- Job: rear section of the battery hatch on a drone's fuselage, lifted off at every battery change. It also carries the satellite antenna, which needs a clear view upward.
- Datum: S is mm behind the nose, X from the centreline, Z above ground.
- Front: glued at S 310 to the hatch's other section.
- Below: the fuselage sill at Z 340, rising at the rear in a 90 mm radius to S 642. A foam strip 1.5 thick and 5 wide lies on its level part, as far as S 540. From S 560 aft a gutter runs under the seam, 12 below the outer surface.
- Outer surface: flush with the fuselage, about 301 wide and Z 425 high.
- Latches: two 3 mm bolts at X ±137, Z 329, sliding aft to S 558. The sill has a slot for a tab at each, 10 wide and 5.6 long, at S 553.
- Antenna: 48 × 48 × 12 at S 453, under a flush lid of 64 × 85 with screws at S 420 and 486.
- Load: 55 N upward at 30 m/s.
- Number: 40 a year, painted, outdoors.

The 55 N of air load goes mostly into two bolts, at most 28 N each, so stiffness matters more than strength. A 0.8 mm skin is enough if its edges keep their shape. An 11 mm wide rim, 1.2 mm thick, follows the sill. It stands 1 mm clear, which squeezes the 1.5 mm foam.

Sintered PA12 suits a large, thin, curved piece without tooling, and nylon beside the antenna does not screen it. The hatch section is built standing on end.

At the latches an arch 1.5 mm thick and 13 mm deep runs from side to side, with a knee at each end. Below each knee hangs a tab 9 mm wide and 4 mm long. The upper edge of the bolt's hole is no use here; its lower edge bears on the bolt from below and holds the hatch down. The tabs' chamfered ends find their slots.

The antenna lies in a well with its floor at Z 402 and a 12 mm hole for its lead. A shallow groove crosses the hatch at S 520.

The model, in CadQuery:

```python
"""Hatch tail. A station is the brief's S; y points forward, so y = -S."""

import math
import cadquery as cq

SKIN = 0.8
WALL = 1.0
LAND = 1.5
SEAM = 0.8
CLEAR = {2: 2.4, 3: 3.4, 4: 4.5}  # clearance holes for metric screws
HULL = [(-7, 10, 295, 309, 302, 2.2, 2.2), (0, 25, 283, 320, 302, 2.2, 2.2), (14, 48, 265, 335, 302, 2.3, 2.3), (54, 77, 240, 357, 302, 2.5, 2.5),
        (100, 96, 221, 373, 302, 2.6, 2.7), (170, 115, 199, 391, 302, 2.7, 2.9), (298, 137, 171, 412, 302, 2.7, 3.1), (458, 150, 155, 423, 302, 2.7, 3.2),
        (570, 153, 152, 425, 302, 2.7, 3.2), (700, 147, 153, 422, 304, 2.7, 3.2), (815, 138, 160, 413, 310, 2.7, 3.2), (920, 128, 179, 399, 320, 2.7, 3.1),
        (1000, 118, 214, 384, 330, 2.7, 2.9), (1060, 104, 262, 368, 335, 2.7, 2.7), (1100, 87, 299, 358, 337, 2.7, 2.7), (1130, 68, 325, 351, 338, 2.7, 2.7)]
NOSE_JOINT = 150
FRONT_JOINT = 520
RIM, FRAME_DEPTH = 11, 13  # width of the rims round openings and of the ring frames
HATCH_FRONT, HATCH_REAR, HATCH_SILL = 99, 642, 340
HATCH_JOINT = 310  # glued and filled
HATCH_CORNERS = (50, 90)
HATCH_GAP = 1.0
LATCH_STATIONS, LATCH, LATCH_Z, LATCH_INSET = (NOSE_JOINT + 2, FRONT_JOINT + 2), (8, 28, 8), 329, 13  # front of each case; its size; the bolt's height, and its depth under the skin
BOLT = 3
HATCH_TAB = (9, 4)
INSET_STATION, INSET, INSET_FLOOR = 453, (64, 85, 14), 402  # antenna cover: width, length, corner radius
INSET_SCREWS = (INSET_STATION - 33, INSET_STATION + 33)


def at(x, station, z):
    return cq.Vector(x, -station, z)


def block(xs=(-2000, 2000), stations=(-100, 2000), zs=(0, 700)):
    return cq.Workplane(origin=(xs[0], -stations[1], zs[0])).box(xs[1] - xs[0], stations[1] - stations[0], zs[1] - zs[0], centered=False)


def post(x, station, zs, d):
    return cq.Workplane(origin=(x, -station, zs[0])).circle(d / 2).extrude(zs[1] - zs[0])


def about(middle, size):
    return middle - size / 2, middle + size / 2


def hollow(body, room):
    """The body less a room that lies within it and opens into its two ends."""
    walls = body.faces("not(<Y or >Y)").vals() + room.faces("not(<Y or >Y)").vals()
    for end in ("<Y", ">Y"):
        walls += body.faces(end).val().cut(*room.faces(end).vals()).Faces()
    return cq.Workplane(obj=cq.Solid.makeSolid(cq.Shell.makeShell(walls)))


def faired(rows, t):
    """The row at t, on curves that pass through the given rows and never overshoot them."""
    last = len(rows) - 1
    k = min(max(sum(row[0] <= t for row in rows) - 1, 0), last - 1)
    step = rows[k + 1][0] - rows[k][0]
    u = (t - rows[k][0]) / step

    def slope(i, j):
        p, q = ((rows[n + 1][j] - rows[n][j]) / (rows[n + 1][0] - rows[n][0]) for n in (max(i - 1, 0), min(i, last - 1)))
        return 2 * p * q / (p + q) if p * q > 0 else 0

    return [(1 - u) ** 2 * ((1 + 2 * u) * rows[k][j] + u * step * slope(k, j)) + u * u * ((3 - 2 * u) * rows[k + 1][j] - (1 - u) * step * slope(k + 1, j)) for j in range(1, len(rows[0]))]


def spaced(rows, start, end, step):
    """Places for the sections of a loft, at even steps along its outline."""
    fine = [start + (end - start) * k / 400 for k in range(401)]
    run = [0]
    for a, b in zip(fine, fine[1:]):
        run.append(run[-1] + math.hypot(b - a, faired(rows, b)[0] - faired(rows, a)[0]))
    count = math.ceil(run[-1] / step)
    return [fine[sum(length <= run[-1] * k / count for length in run) - 1] for k in range(count)] + [end]


def oval_points(rows, station):
    half, keel, crown, widest, above, below = faired(rows, station)
    points = []
    for k in range(32):
        across, up = math.sin(k * math.pi / 16), -math.cos(k * math.pi / 16)
        full, high = (above, crown - widest) if up > 0 else (below, widest - keel)
        reach = (abs(across) ** full + abs(up) ** full) ** (-1 / full)
        points.append(at(half * reach * across, station, widest + high * reach * up))
    return points


def oval_section(rows, station, wall):
    here, ahead, behind = (oval_points(rows, station + shift) for shift in (0, -0.5, 0.5))
    points = []
    for k, point in enumerate(here):
        along = (here[(k + 1) % 32] - here[k - 1]).normalized()
        outward = cq.Vector(along.z, 0, -along.x)
        points.append(point - outward * (wall * math.hypot(1, (behind[k] - ahead[k]).dot(outward))))
    return cq.Wire.assembleEdges([cq.Edge.makeSpline(points, periodic=True, parameters=list(range(33)))])


def hull(start, end, wall=0):
    """The fuselage between two stations, or what lies a wall inside it."""
    return cq.Workplane(obj=cq.Solid.makeLoft([oval_section(HULL, station, wall) for station in spaced(HULL, start, end, 30)]))


def hull_half_width(station, z):
    half, keel, crown, widest, above, below = faired(HULL, station)
    full, high = (above, crown - widest) if z > widest else (below, widest - keel)
    return half * (1 - (abs(z - widest) / high) ** full) ** (1 / full)


def hatch_opening(grow=0):
    """Cuts across the fuselage from the sill to beyond its top, with round corners at the sill."""
    front, rear, sill = HATCH_FRONT - grow, HATCH_REAR + grow, HATCH_SILL - grow
    a, b = (radius + grow for radius in HATCH_CORNERS)
    lean = 1 - math.sqrt(0.5)
    return (
        cq.Workplane("YZ", origin=(-250, 0, 0))
        .moveTo(-front, 500)
        .lineTo(-front, sill + a)
        .threePointArc((-front - a * lean, sill + a * lean), (-front - a, sill))
        .lineTo(-rear + b, sill)
        .threePointArc((-rear + b * lean, sill + b * lean), (-rear, sill + b))
        .lineTo(-rear, 500)
        .close()
        .extrude(500)
    )


def frame(station, thick=LAND, depth=FRAME_DEPTH):
    opening = cq.Solid.extrudeLinear(oval_section(HULL, station, depth), [], at(0, thick, 0))
    return block(about(0, 500), (station, station + thick)).cut(cq.Workplane(obj=opening))


def rim(opening, grows, start, end):
    """A flat flange that follows the edge of an opening."""
    return opening(grows[1]).cut(opening(grows[0])).intersect(block(stations=(start, end))).cut(hull(start - 1, end + 1, RIM))


def latch_line(front):
    """For the latch that starts at this station: the offset of its bolt, and the station of the hatch's tab."""
    tab = front + LATCH[1] + 1 + HATCH_TAB[1] / 2
    return round(hull_half_width(tab, HATCH_SILL)) - LATCH_INSET, tab


def hatch_section(start, end, *standing):
    """A length of the forward hatch, with its rim and an arch at its joint and its seam."""
    room = hull(start, end, SKIN).cut(rim(hatch_opening, (-HATCH_GAP - 1.2, 0), start - 1, end + 1))
    for station in (start, end - 1.2):
        if HATCH_FRONT < station < HATCH_REAR:
            room = room.cut(frame(station, 1.2, 7))
    for shape in standing:
        room = room.cut(shape)
    return hollow(hull(start, end), room).intersect(hatch_opening(-HATCH_GAP))


def hatch_tabs(front):
    """For a pair of latches: the arch with its knees, and the two tabs, whose eyes bear on the bolts from below."""
    x, tab = latch_line(front)
    (x0, x1), stations, bottom, eye = about(x, HATCH_TAB[0]), about(tab, HATCH_TAB[1]), LATCH_Z - 7.5, LATCH_Z - BOLT / 2
    knees = block((x0, 200), stations, (HATCH_SILL, 500)).mirror("YZ", union=True)
    way = block((x - 2.3, x + 2.3), (tab - 5, tab + 5), (eye, eye + BOLT + 1)).edges("|Y").fillet(BOLT / 2)
    blank = block((x0, x1), stations, (bottom, HATCH_SILL + 3)).faces("<Z").edges().chamfer(1.2)
    return [frame(tab - LAND / 2), knees], blank.cut(way).mirror("YZ", union=True)


def inset_prism(grow, bottom=INSET_FLOOR):
    """An upright prism with round corners."""
    return (
        cq.Workplane(origin=(0, -INSET_STATION, bottom))
        .box(INSET[0] + 2 * grow, INSET[1] + 2 * grow, 500 - bottom, centered=(True, True, False))
        .edges("|Z")
        .fillet(INSET[2] + grow)
    )


arch, tabs = hatch_tabs(LATCH_STATIONS[1])
seam = FRONT_JOINT - SEAM
floor = cq.Workplane(obj=cq.Solid.extrudeLinear(oval_section(HULL, seam, 1.5), [oval_section(HULL, seam, 6)], at(0, SEAM, 0)))

hatch = (
    hatch_section(HATCH_JOINT, seam, inset_prism(WALL + SEAM, INSET_FLOOR - LAND))  # with the well for the navigation antenna
    .union(floor.intersect(hatch_opening(-HATCH_GAP)))
    .union(hatch_section(FRONT_JOINT, HATCH_REAR + 6, *arch))
    .union(tabs)
    .cut(inset_prism(SEAM))
    .cut(post(0, INSET_STATION, (380, INSET_FLOOR), 12))
)
for station in INSET_SCREWS:
    hatch = hatch.cut(post(0, station, (380, INSET_FLOOR), CLEAR[3]))

result = hatch
```
